In a toy's gearbox one idler passes the drive from one 3.2 to 1 stage to the next. It spins freely at about 880 rpm on a 2 mm steel shaft, in grease.

Heights are from its own lower face, z = 0. All teeth are module 0.5, 20°.

- Driver: PA6 pinion, 10 teeth, shift +0.3, from z = -0.3 to 2.3.
- Driven: PA6 wheel, 32 teeth, shift -0.3, from z = 2.4 to 5.2.
- Both turn on one axis, 10.5 mm from yours.
- Below: a half-round seat of 5.1 mm diameter at z = -0.1; outside it, a gear's back at z = -0.3.
- Above: another wheel at z = 5.4.

With both of the toy's clutches slipping, the driven wheel takes 33 mN m. Nothing may rub on the faces, including any moulding remnant. Quantity: 300,000 a year.

Both neighbours are PA6, so this gear is acetal, which runs well against it. Moulding makes both sets of teeth in one shot and keeps them concentric.

The centre distance asks for 32 teeth below and 10 above. The wheel is 2.1 mm thick, which stays 0.3 mm under the driven wheel that overlaps it. The pinion runs up to z = 5.3 and covers the driven wheel's full 2.8 mm. That leaves 0.2 mm of end play in all.

The torque here is 33 / 3.2 = 10.3 mN m, or 4.1 N at the pinion's 2.5 mm pitch radius. With a form factor of 0.25 the root sees 4.1 / (2.8 × 0.5 × 0.25) = 12 MPa, which acetal carries easily.

A recess 0.9 mm deep in the underside leaves a 1.2 mm web between hub and rim, so the wall stays even and the rim round. The gate sits in this recess, where its stub touches nothing. The bore is 2.1 mm, with a lead-in at both ends.

The model, in CadQuery:

```python
"""Compound gear."""

import math
import cadquery as cq

GEAR_BORE = 2.1  # the gear train's greased bores; the shafts' fine knurls pass them
LEAD_IN = 0.25


def tan(degrees):
    return math.tan(math.radians(degrees))


PLATE = 1.2  # walls of the hidden mouldings
MODULE, PRESSURE, SHIFT, BACKLASH = 0.5, 20, 0.3, 0.1
PINION = 10
WHEEL = 32
PINION_RADII, WHEEL_RADII = (1.9, 3.1), (7.2, 8.45)  # root and tip; with all play taken up the contact ratio is 1.1
FACE = 2.1
LEVELS = (22, 24.4, 27.4)  # undersides of this gear, the driven wheel and the wheel above, measured from the toy's floor
JOURNAL = 4.5


def polar(radius, degrees):
    return radius * math.cos(math.radians(degrees)), radius * math.sin(math.radians(degrees))


def involute(degrees):
    return math.degrees(tan(degrees)) - degrees


def toothed(count, flank, phase, level):
    """A wheel's outline; flank lists (radius, half the tooth's angle) at root, base, middle and tip."""
    outline = cq.Workplane("XY", origin=(0, 0, level))
    for k in range(count):
        at = phase + 360 * k / count
        rising, falling = ([polar(r, at + way * half) for r, half in flank] for way in (-1, 1))
        outline = outline.lineTo(*rising[0]) if k else outline.moveTo(*rising[0])
        outline = (
            outline.lineTo(*rising[1])
            .threePointArc(rising[2], rising[3])
            .lineTo(*falling[3])
            .threePointArc(falling[2], falling[1])
            .lineTo(*falling[0])
        )
    return outline.close()


def half_tooth(count, shift, radius):
    """Half the angle that an involute tooth takes at a radius."""
    base = MODULE * count / 2 * math.cos(math.radians(PRESSURE))
    thick = math.pi / 2 + 2 * shift * tan(PRESSURE) - BACKLASH / MODULE / 2
    return math.degrees(thick / count) + involute(PRESSURE) - involute(math.degrees(math.acos(min(base / radius, 1))))


def spur(count, level):
    """A pinion has a tooth on the y axis, a wheel a gap."""
    shift, (root, tip) = (SHIFT, PINION_RADII) if count == PINION else (-SHIFT, WHEEL_RADII)
    base = MODULE * count / 2 * math.cos(math.radians(PRESSURE))
    radii = (root, base + 0.02, (base + tip) / 2, tip)
    flank = [(r, half_tooth(count, shift, r)) for r in radii]
    return toothed(count, flank, 90 if count == PINION else 90 + 180 / count, level)


def bore(size, low, high):
    """A bore along z with a lead-in at both ends."""
    r = size / 2
    corners = [(0, low), (r + LEAD_IN, low), (r, low + LEAD_IN), (r, high - LEAD_IN), (r + LEAD_IN, high), (0, high)]
    return cq.Workplane("XZ").polyline(corners).close().revolve(360, (0, 0, 0), (0, 1, 0))


top = LEVELS[2] - 0.1 - LEVELS[0]
# it leaves a web between hub and rim
recess = cq.Workplane("XY").circle(WHEEL_RADII[0] - 1.3).circle(JOURNAL / 2).extrude(FACE - PLATE)
gear = (
    spur(WHEEL, 0).extrude(FACE)
    .union(spur(PINION, FACE).extrude(top - FACE))
    .cut(recess)
    .cut(bore(GEAR_BORE, 0, top))
)

result = gear
```
